Two of these carry the front bumper of an outdoor robot, one at each end, 192 mm apart inside; 300 a year. Take as datum the point on the robot's steel front panel level with the bumper bar's centre. The panel leans forward 33° from upright toward its top. The bar is 20 mm square, and its centre lies 32.7 mm ahead. A 14 × 3 mm rain strip also spans the pair: it starts 26.3 mm ahead and 38 mm up, and slopes down forward at 42°. On the bar's front sits a rubber contact edge that reaches 66.7 mm ahead of the datum and must touch obstacles well before the rest of the bumper does. When the robot pushes against a wall, each end of the bar takes about 300 N backward.

A flat plate on edge is enough, since the load runs straight back into the panel. I cut it from 3 mm S235, which welds readily to panel, bar and strip.

Its rear edge follows the panel's 33° slope for 66 mm. Over that length 300 N is only 300 / (3 × 66) = 1.5 MPa, so the thickness is there for welding and rough handling, not for strength.

The plate covers the whole end of the bar and goes 6 mm below it, which leaves a ledge for the weld. The upper edge slopes down forward at about the angle of the rain strip, whose ends butt against the plate.

The foremost corner stays about 15 mm behind the face of the rubber edge, so the contact closes first. Both front corners are rounded to 4 mm, because people's legs may brush them. That rounds only the outline, and cutting leaves the edges sharp along both faces of the plate, so I have the blanks tumbled until those edges are round by about 0.3 mm, before welding. With no bends or holes, one shape serves both ends.

The part in build123d (millimetres):

```python
"""Bumper stay, drawn lying flat: x forward from the robot's middle, y up from the floor. The brief's datum is at x = 435.3, y = 254."""

from math import cos, radians, sin, tan
from build123d import *

HULL_T = 2
HULL_Z = 150
HULL_FRONT = 334
HULL_RAKE = 25
FLOOR_Z = HULL_Z + HULL_T
CHIN_Z, CHIN_RAIL, CHIN_FOOT, CHIN_RAKE, CHIN_T = 230, 15, (418, 114), 33, 1.5
CHIN_RAIL_L = 132
CHIN_RAIL_Y = 139
BUMPER_T = 3
Y = Vector(0, 1, 0)


def outline(points, plane=Plane.XY, radius=0):
    """A sketch through the points; a third number in a point rounds that corner."""
    corners = [p[:2] for p in points]
    if sum(a[0] * b[1] - b[0] * a[1] for a, b in zip(corners, corners[1:] + corners[:1])) < 0:
        corners.reverse()
    with BuildSketch(plane) as sketch:
        Polygon(*corners, align=None)
        for p in points:
            if r := p[2] if len(p) > 2 else radius:
                fillet(sketch.vertices().sort_by_distance((p[0], p[1], 0))[0], r)
    return sketch.sketch


FRONT_UP, FRONT_OUT = Vector(sin(radians(HULL_RAKE)), 0, cos(radians(HULL_RAKE))), Vector(cos(radians(HULL_RAKE)), 0, -sin(radians(HULL_RAKE)))
FRONT = Plane((HULL_FRONT, 0, FLOOR_Z), Y, FRONT_OUT)
CHIN_START = (CHIN_Z - FLOOR_Z) / FRONT_UP.Z + 8
CHIN_EDGE = [FRONT.from_local_coords((CHIN_RAIL_Y + CHIN_RAIL / 2, up, HULL_T + CHIN_RAIL)) for up in (CHIN_START, CHIN_START + CHIN_RAIL_L + 6)]
CHIN_LOW = Vector(*CHIN_FOOT, CHIN_EDGE[0].Z)
CHIN_OUT = Vector(cos(radians(CHIN_RAKE)), 0, -sin(radians(CHIN_RAKE)))


def chin_x(z):
    return CHIN_LOW.X + (z - CHIN_LOW.Z) * tan(radians(CHIN_RAKE)) + CHIN_T / CHIN_OUT.X


with BuildPart() as part:  # the blank's cut edges are tumbled round by 0.3 before welding, which isn't drawn
    extrude(outline([(chin_x(238), 238), (478, 238, 4), (487, 268, 4), (chin_x(293), 293)]), BUMPER_T)

result = part.part
```
